**Background:** Aluminium heating blocks at up to 150 °C are lifted out of a laboratory heater with a rod that carries a knob. We need 3,000 rods a year.

**Requirements**, measured from the block's top:

- Block: M5 thread, tapped to 10 mm deep, under a counterbore 5.1 mm across and 1.6 mm deep. The user must feel when the rod is fully in.
- Tubes up to 28 mm high leave a circle of 13 mm free round the thread.
- Knob: bore 5.6 mm across and 11 mm deep, with an M3 set screw 3 mm from its mouth. It must neither turn nor pull off.
- The knob's mouth is at least 65 mm up.
- Load: 0.63 kg of block and 20 tubes of 12 g, 8.5 N. An empty block may be held out sideways; its centre of gravity is 26 mm down.
- Tightening: 150 N mm.
- Little heat may reach the knob. Blocks may be wet.

The rod must keep a hand away from a 150 °C block and lead little heat to it. Stainless steel resists the wet and conducts poorly: over the free 77 mm it passes at most 16 W/m K × 23.8 mm² × 125 K / 77 mm = 0.6 W. Aluminium would pass ten times as much. 303 turns and threads cleanly.

The length is 96 mm: 8 in the block, 77 free (65 required) and 11 in the knob.

The M5 end engages about 5.9 mm, or seven turns, and stops short of the tapped depth, so the shoulder seats first. At 5.5 mm across, the shoulder overlaps the counterbore by 0.2 mm all round. Tightening presses it down with 150 / (0.2 × 5) = 150 N on 3.3 mm², or 45 MPa, which the aluminium bears.

A flat 0.5 mm deep and 4 mm long takes the set screw. A block held sideways bends the rod there with at most 6.2 N × 103 mm / 14.5 mm³ = 44 MPa, well within the steel's strength.

The part in FreeCAD (millimetres):

```python
"""Lifter rod, upright from its threaded tip at z = 0; the block's top is at z = 8."""

import FreeCAD as App
import Part
from FreeCAD import Vector

CHAMFER = 0.5
LIFT_D = 5
ROD_D, ROD_L, ROD_THREAD = 5.5, 96, 8
KNOB_BORE = 11
KNOB_Z = ROD_L - KNOB_BORE
SET_SCREW_Z, ROD_FLAT, ROD_FLAT_W = 3, 0.5, 4

rod = Part.makeCylinder(LIFT_D / 2, ROD_THREAD)
rod = rod.fuse(
    Part.makeCylinder(ROD_D / 2, ROD_L - ROD_THREAD, Vector(0, 0, ROD_THREAD))
).removeSplitter()
ends = [
    e
    for e in rod.Edges
    if abs(e.CenterOfMass.z) < 1e-4 or abs(e.CenterOfMass.z - ROD_L) < 1e-4
]
rod = rod.makeChamfer(CHAMFER, ends)
flat = Part.makeBox(
    2 * ROD_FLAT,
    ROD_D,
    ROD_FLAT_W,
    Vector(ROD_D / 2 - ROD_FLAT, -ROD_D / 2, KNOB_Z + SET_SCREW_Z - ROD_FLAT_W / 2),
)
rod = rod.cut(flat)

result = rod
Part.show(result)
```
